A belt drive and four small plugs lie open on the flat right side of a welding robot's forearm and need a removable cover against spatter, dust and knocks, 400 a year. With the wrist axis as datum (forward and up positive), the flat side runs from −372 to +49 mm; it is rounded by about 50 mm at the wrist and rises to +89.5 mm at the rear, and it has nine M4 threads, 10.5 mm deep, at (−362, −25), (−357, 79), (−280, −29), (−266, 83), (−170, −14), (−170, 71), (−58, −43), (−58, 48) and (43.5, 0). A gasket, 1.25 mm thick when squeezed, lies between; pulleys and shaft ends stand up to 16 mm above the flat side, and the forearm should stay slim, since it works between clamps.

Spatter would burn into plastic, and a sheet cover with this curved outline would need welded corners. A sand casting in A356 gives the whole shell from one pattern, which 400 a year can bear. Only the rim is faced and the holes drilled.

The cover is 21 mm high with a 3.5 mm roof. With the gasket, its inside lies 18.75 mm above the forearm and clears the pulleys by 2.75 mm, so it adds little to the forearm's width.

The sides lean inward, more steeply toward the roof. That lets the pattern draw, and leaves the shell no square edge to catch on clamps. The outline is set in by 1.5 mm from the forearm's outline at its parting, but the forearm's own draft takes 1.2 mm of that. Only 0.3 mm is left at the joint, too little to hide differences between two raw castings, so a small step may show.

Each screw has a boss inside, 13 mm across at the rim. The heads sit 9.5 mm above the rim in 8 mm pockets, so M4 × 20 screws reach 9 mm into their threads. The pockets break out through the leaning side, and eight of the nine heads stand 1.5 to 3 mm out of it. They stay inside the forearm's edge, but a clamp that scrapes along the slope can catch on them.

The part in CadQuery (millimetres):

```python
"""Right cover.

x points forward and z up, with the wrist axis at x = 670, z = 0. The rim lies on y = 0, and the cover rises toward -y.
"""

import math
import cadquery as cq

FOREARM_L = 670  # from the origin to the wrist axis
STOCK = 3  # left on a casting's faces for machining
CLEAR = {3: 3.4, 4: 4.5, 5: 5.5, 6: 6.6, 8: 9, 10: 11, 12: 13.5, 16: 18}


def outline(points):
    """A wire through (u, v, corner radius)."""
    face = cq.Face.makeFromWires(cq.Wire.makePolygon([p[:2] for p in points], close=True))
    for u, v, r in points:
        corner = min(face.Vertices(), key=lambda vertex: math.dist(vertex.toTuple()[:2], (u, v)))
        face = face.fillet2D(r, [corner])
    return face.outerWire()


TIP_R = 50
SIDE = [(296, -38, 24), (388, -38, 160), (478, -16, 160), (590, -TIP_R, 200), (FOREARM_L + TIP_R, -TIP_R, TIP_R - 0.5), (FOREARM_L + TIP_R, TIP_R, TIP_R - 0.5),
        (640, TIP_R, 200), (450, 89, 260), (302, 91, 26)]
COVER_POINTS = [(308, -25), (313, 79), (404, 83), (390, -29), (500, 71), (500, -14), (612, 48), (612, -43), (FOREARM_L + TIP_R - 6.5, 0)]
COVER_H, COVER_WALL, COVER_SEAT = 21, 3.5, 9.5


def cover_loft(*rings):
    """Through the forearm's outline at its parting, set in by so much at each height. At the flat side the forearm's draft has taken 1.2 off that outline."""
    side = outline(SIDE)
    wires = [side.offset2D(-by)[0].moved(cq.Plane.named("XZ", (0, -y, 0)).location) for by, y in rings]
    return cq.Solid.makeLoft(wires, ruled=True)


# the hollow, which leaves a post around each screw
post = cq.Solid.makeCone(13 / 2, 14.5 / 2, COVER_H + STOCK + 2)
posts = (
    cq.Workplane("XZ", origin=(0, STOCK + 2, 0))
    .pushPoints(COVER_POINTS)
    .eachpoint(lambda loc: post.moved(loc), True)
)
cover_room = cq.Workplane(
    obj=cover_loft((5.4, -STOCK), (5.8, 4), (8, 10.5), (14.5, COVER_H - COVER_WALL))
).cut(posts)

rim = cq.Workplane("XY").box(465, 2 * STOCK, 182, centered=False).translate((275, 0, -70))

cover_skin = cover_loft((1.4, -STOCK), (1.6, 4), (4.5, 12), (13, COVER_H))

result = (
    cq.Workplane("XZ", origin=(0, -COVER_H, 0), obj=cover_skin)
    .cut(cover_room)
    .cut(rim)
    # screw holes
    .pushPoints(COVER_POINTS)
    .cboreHole(CLEAR[4], 8, COVER_H - COVER_SEAT)
)
```
